This plate closes the eye end of a tilting telescope. Datum: its inner face and the sight axis; outward is positive. The tilting axis lies at -72.1.
- It stands still inside the mouth of a hand-turned focus ring: bore 54, from -0.1 to +2.9. The gap must be watertight (IP65) with an O-ring of 51 x 1.5.
- It rests on three posts on radius 22, 120° apart, held by M2 cap screws.
- The reticle tube screws in with M16 x 0.75, 7 mm sideways from the centre, away from one post. Its cap is 35 across and stands 6 high.
- A blow from above or below should not land on that cap.
- A prism, 23 across, is fixed to the inner face, on centre.
- Nothing may reach beyond 95 from the tilting axis.
- 600 a year, -20 to +50 °C.

Two walls must stand on a thin disc, one above and one below the reticle cap. I leave them standing in one piece with it: a 6061-T6 slug is turned with its groove, and the mill clears the rest.

The disc is 53.9 across, so the focus ring turns round it with 0.1 of play. The O-ring's groove is 1.9 wide and has a floor of 51.4. That leaves 1.3 for a 1.5 cord, a squeeze of 13%, which seals and still lets a hand turn the ring.

A thickness of 3.4 holds the groove with 0.6 below and 0.9 above, and leaves 1.4 under the sunk screw heads.

The guards are 3.2 thick and 12 high, twice the cap's height, and stand 24 off centre. Their outer corners reach about 91 from the tilting axis, inside the 95.

The model, in CadQuery:

```python
"""Eyepiece plate."""

import cadquery as cq

EYE_Y = -7
FOCUS_D = 57
EYE_PLATE_T = 3.4
GUIDE_R = 22
GLAND_H = 1.3
GLAND_W = 1.9
PLATE_SEAL_Z = 1.55

FOCUS_MOUTH = 54
EYE_PLATE_D, GUARD_H, GUARD_R = FOCUS_MOUTH - 0.1, 12, 24

top = cq.Workplane("XY", origin=(0, 0, EYE_PLATE_T))

# Plate with its two guards
plate = cq.Workplane("XY").circle(EYE_PLATE_D / 2).extrude(EYE_PLATE_T)
guards = (
    top.pushPoints([(0, -GUARD_R), (0, GUARD_R)])
    .slot2D(10 + 3.2, 3.2)
    .extrude(GUARD_H)
)
plate = plate.union(guards).faces(">Z").edges().fillet(1)

# Seal gland around the rim
gland = (
    cq.Workplane("XY", origin=(0, 0, PLATE_SEAL_Z - GLAND_W / 2))
    .circle(FOCUS_D / 2)
    .circle(FOCUS_MOUTH / 2 - GLAND_H)
    .extrude(GLAND_W)
)
plate = plate.cut(gland)

# Bolt holes and the eyepiece thread, M16 x 0.75
result = (
    plate.copyWorkplane(top)
    .polarArray(GUIDE_R, 0, 360, 3)
    .cboreHole(2.2, 4.2, 2)
    .copyWorkplane(top)
    .pushPoints([(EYE_Y, 0)])
    .hole(16)
)
```
